The mains chamber of a floodlight is opened for service and must then close again against water jets. Its opening is bounded by an upright cast wall, 2.2 mm thick, that encloses 102.5 × 202 mm with 34 mm inside corners; when the lid is shut, a rib 2.8 mm wide, centred over the wall, stops 3 mm above the wall's top. This part seals between the two, has to stay on the wall while the lid is open in any position of the light, and is needed 20,000 times a year.

A loose ring would fall out on an upside-down light, so this one grips the wall. It is a closed channel, 5 mm wide and 6.5 mm high, moulded in silicone of 40 Shore A.

The groove underneath is 2.5 mm deep and 1.7 mm wide. Pushed over the 2.2 mm wall, it is stretched by 0.5 mm and holds by itself, without glue, so it can be replaced.

Above the wall stand 4 mm of solid rubber. The rib presses them to 3 mm, a squeeze of 25 %, which leaves something in hand if the lid bows. The top is 1.1 mm wider than the rib on each side, so the seal tolerates a lid that closes slightly off centre. The ring is moulded to the wall's own outline, so the corners are not strained when it is fitted.

The model, in FreeCAD:

```python
"""Cover gasket. A channel that is pushed onto the wall of the bay."""

import FreeCAD as App
import Part
from FreeCAD import Vector

BAY = (222.5, 325, 101)
BAY_R = 34
CURB_T = 2.2
SEAL_W = 5
SEAL_T = 4
SEAL_SKIRT = 2.5
SEAL_GRIP = 0.5

x0, x1, half = BAY


def block(out, height):
    box = Part.makeBox(
        x1 - x0 + 2 * out,
        2 * (half + out),
        height,
        Vector(x0 - out, -half - out, -SEAL_SKIRT),
    )
    uprights = [e for e in box.Edges if abs(e.tangentAt(e.FirstParameter).z) > 0.99]
    return box.makeFillet(BAY_R + out, uprights)


def ring(width, height):
    return block((CURB_T + width) / 2, height).cut(block((CURB_T - width) / 2, height))


gasket = ring(SEAL_W, SEAL_SKIRT + SEAL_T).cut(ring(CURB_T - SEAL_GRIP, SEAL_SKIRT))

result = gasket
Part.show(result)
```
